- Holds two scanner mirrors that steer a 1.5 kW laser beam, 9.6 mm wide, in a welding head.
- Datum: the centre of mirror 1. The beam comes down along −z, leaves along +y to mirror 2 at y 71, and goes out along −x.
- Collimator on top, at z 27: M4 on a 39 mm square, 3 mm pins at y ±22, the one at −22 a diamond pin.
- Main block at x −27: M4 on 44 × 34 mm round the exit beam, 3 mm pins at y 57 and 85, z −29, the one at 85 a diamond pin.
- Scanners: nose 26 mm, flange 34 mm, mirror centre 13.5 past the flange. The mirror is 25 mm wide, 18 along the shaft and 2 thick. A 2 mm pin stands 2.5 out of the flange at radius 15.5, toward −z on scanner 1 and +x on scanner 2. Scanner 1 enters along +x, scanner 2 along −z. Each is held by a can with an M36 × 1.5 thread.
- Stray light heats the block; cooling water comes by two M5 fittings from below.
- Dust-tight, yet the mirrors must be reachable. 200 a year.

Both mirrors, the collimator and the exit have to agree, so all their seats are cut in one solid block. 6061-T6 mills well and carries heat to the water. The block is 54 × 128 × 65 mm.

Each scanner drops into a 26 mm bore until its flange lands 13.5 mm below the face. That puts the mirror's centre 27 mm in, right on the beam. The can's thread above the seat clamps the flange, and a 2 mm pin hole at radius 15.5 keeps the scanner from turning with the can.

Beam bores are 24 and 25 mm, well clear of a 9.6 mm beam that swings. The one between the mirrors is cut from the back and closed by a small lid. For cleaning, each mirror comes out through its 26 mm bore with its scanner.

Water rises in one M5 port, crosses by a 4 mm drilling and leaves by the other. About 14.5 mm of metal stays between that drilling and the beam bore. The drilling's mouth is tapped M5 and plugged. The block is anodised.

CAD program (FreeCAD, mm):

```python
"""Galvo block. The brief's datum, the centre of mirror 1, lies at x 53, y -255, z -57 here; the axes point the same way."""

import math

import FreeCAD as App
import Part
from FreeCAD import Vector

PITCH = {3: 0.5, 4: 0.7, 5: 0.8, 6: 1, 8: 1.25, 10: 1.5, 12: 1.75, 16: 2, 20: 2.5}
CLEARANCE = {3: 3.4, 4: 4.5, 5: 5.5, 6: 6.6, 8: 9, 10: 11, 12: 13.5, 16: 18}
COUNTERBORE = {3: 6.5, 4: 8, 5: 10, 6: 11, 8: 15, 10: 18, 12: 20, 16: 26}
DRILL_POINT = 0.5 / math.tan(math.radians(70))


class Screws:
    """Like screws along an axis: the heads bear at head, and the thread begins at face. sunk: the counterbore's depth."""

    def __init__(self, axis, head, face, spots, size, length, sunk=0):
        self.axis = axis
        self.head = head
        self.face = face
        self.spots = spots
        self.size = size
        self.length = length
        self.sunk = sunk

    @property
    def out(self):
        return math.copysign(1, self.head - self.face)

    @property
    def depth(self):
        return math.ceil(self.length - abs(self.head - self.face) + 1.5 * PITCH[self.size])


class Dowels:
    """Pins ISO 2338 that clock a joint: they cross its face with half their length in either piece."""

    def __init__(self, axis, face, spots, d, length):
        self.axis = axis
        self.face = face
        self.spots = spots
        self.d = d
        self.length = length


def at(axis, level, spot=(0, 0)):
    """The point at that level along an axis. A spot is (y, z) across X, (x, z) across Y and (x, y) across Z."""
    u, v = spot
    return Vector(*{"X": (level, u, v), "Y": (u, level, v), "Z": (u, v, level)}[axis])


def polar(radius, angle, centre=(0, 0)):
    return (centre[0] + radius * math.cos(math.radians(angle)), centre[1] + radius * math.sin(math.radians(angle)))


def circle_of(count, d, start=0, centre=(0, 0)):
    return [polar(d / 2, start + 360 * k / count, centre) for k in range(count)]


def corners(width, height=None, centre=(0, 0)):
    return [(centre[0] + i * width / 2, centre[1] + j * (height or width) / 2) for i, j in ((-1, -1), (1, -1), (1, 1), (-1, 1))]


def bore(axis, mouth, floor, d, spots, how="mill"):
    """Round cuts along an axis from their mouth to their floor. how: mill, fit, drill or tap; a drill leaves its point below the floor."""
    way = at(axis, math.copysign(1, floor - mouth))
    tools = []
    for spot in spots:
        tool = Part.makeCylinder(d / 2, abs(floor - mouth), at(axis, mouth, spot), way)
        if how == "drill":
            tool = tool.fuse(Part.makeCone(d / 2, 0, d * DRILL_POINT, at(axis, floor, spot), way))
        tools.append(tool)
    return tools


def thread(axis, mouth, depth, d, spots, pitch=0):
    """A tapped hole, with its drilled run-out."""
    pitch, way = pitch or PITCH[d], math.copysign(1, depth)
    return [
        *bore(axis, mouth, mouth + depth + way * 2 * pitch, d - pitch, spots, "drill" if d < 25 else "mill"),
        *bore(axis, mouth, mouth + depth, d, spots, "tap"),
    ]


def tapped(*sets):
    return [tool for s in sets for tool in thread(s.axis, s.face, -s.out * s.depth, s.size, s.spots)]


def cleared(s):
    return [
        *bore(s.axis, s.head + s.out * s.sunk, s.head, COUNTERBORE[s.size], s.spots),
        *bore(s.axis, s.head, s.face - s.out * 0.5, CLEARANCE[s.size], s.spots, "drill"),
    ]


def reamed(pins, way):
    """The dowels' H7 holes in the piece on that side of the joint."""
    floor = pins.face + way * (pins.length / 2 + 1)
    return [
        *bore(pins.axis, pins.face, floor + way * 0.5, pins.d - 0.2, pins.spots, "drill"),
        *bore(pins.axis, pins.face, floor, pins.d, pins.spots, "fit"),
    ]


NOZZLE_SPOT, FIBRE_SPOT, MIRROR_SPOT, BEAM_Z = (0, -184), (53, -255), (53, -184), -57
MAIN_BLOCK = ((-26, 26), (-212, -156), (-112, 8))
GALVO_BLOCK = ((26, 80), (-284, -156), (-95, -30))
COLLIMATOR = ((27, 79), (-281, -229), (-30, 70))
FINE_PITCH = 1.5
CAN_TAP = 10.5
GALVO_SEAT = CAN_TAP + 2 * FINE_PITCH
GALVO_PIN, GALVO_PIN_D = 15.5, 2  # the radius of a pin under each scanner's flange, which clocks it while its can is tightened; the driver's offset trims the rest
BEAM_D = 24
CAN_THREAD = 36
GALVO_NOSE = 26
GALVO_BLOCK_SCREWS = Screws("X", 75, MAIN_BLOCK[0][1], corners(44, 34, (NOZZLE_SPOT[1], BEAM_Z)), 4, 55, sunk=5)
COLLIMATOR_SCREWS = Screws("Z", -22, COLLIMATOR[2][0], corners(39, centre=FIBRE_SPOT), 4, 16, sunk=92)
GALVO_LID_SCREWS = Screws("Y", GALVO_BLOCK[1][0] - 2, GALVO_BLOCK[1][0], corners(26, 42, (FIBRE_SPOT[0], BEAM_Z)), 3, 8)
WATER_PORTS = [(MIRROR_SPOT[0] - 14, -220), (MIRROR_SPOT[0] + 14, -220)]
WATER_PASSAGE = (WATER_PORTS[0][1], -86)
GALVO_BLOCK_DOWELS = Dowels("X", MAIN_BLOCK[0][1], [(NOZZLE_SPOT[1] + way * 14, -86) for way in (-1, 1)], 3, 10)
COLLIMATOR_DOWELS = Dowels("Z", COLLIMATOR[2][0], circle_of(2, 44, 90, FIBRE_SPOT), 3, 10)
GALVO_BLOCK_CUTS = [
    *bore("Y", GALVO_BLOCK[1][0], MIRROR_SPOT[1] + 13, BEAM_D + 1, [(FIBRE_SPOT[0], BEAM_Z)]),
    *bore("Z", GALVO_BLOCK[2][1], BEAM_Z, BEAM_D, [FIBRE_SPOT], "drill"),
    *thread("Z", GALVO_BLOCK[2][1], -CAN_TAP, CAN_THREAD, [MIRROR_SPOT], FINE_PITCH),
    *bore("Z", GALVO_BLOCK[2][1] - GALVO_SEAT, BEAM_Z - 10, GALVO_NOSE, [MIRROR_SPOT], "fit"),
    *thread("X", GALVO_BLOCK[0][0], CAN_TAP, CAN_THREAD, [(FIBRE_SPOT[1], BEAM_Z)], FINE_PITCH),
    *bore("X", GALVO_BLOCK[0][0] + GALVO_SEAT, 73, GALVO_NOSE, [(FIBRE_SPOT[1], BEAM_Z)], "fit"),
    *bore("X", GALVO_BLOCK[0][0], MIRROR_SPOT[0], BEAM_D, [(MIRROR_SPOT[1], BEAM_Z)], "drill"),
    *thread("Z", GALVO_BLOCK[2][0], 7.5, 5, WATER_PORTS),
    *thread("X", GALVO_BLOCK[0][1], -5, 5, [WATER_PASSAGE]),
    *bore("X", GALVO_BLOCK[0][1] - 5, WATER_PORTS[0][0] - 2, 4, [WATER_PASSAGE], "drill"),
    *cleared(GALVO_BLOCK_SCREWS),
    *tapped(COLLIMATOR_SCREWS, GALVO_LID_SCREWS),
    *reamed(Dowels("X", GALVO_BLOCK[0][0] + GALVO_SEAT, [(FIBRE_SPOT[1], BEAM_Z - GALVO_PIN)], GALVO_PIN_D, 5), 1),
    *reamed(Dowels("Z", GALVO_BLOCK[2][1] - GALVO_SEAT, [(MIRROR_SPOT[0] + GALVO_PIN, MIRROR_SPOT[1])], GALVO_PIN_D, 5), -1),
    *reamed(GALVO_BLOCK_DOWELS, 1),
    *reamed(COLLIMATOR_DOWELS, -1),
]

x, y, z = GALVO_BLOCK
piece = Part.makeBox(x[1] - x[0], y[1] - y[0], z[1] - z[0], Vector(x[0], y[0], z[0]))
for tool in GALVO_BLOCK_CUTS:
    piece = piece.cut(tool)

result = piece.removeSplitter()
Part.show(result)
```
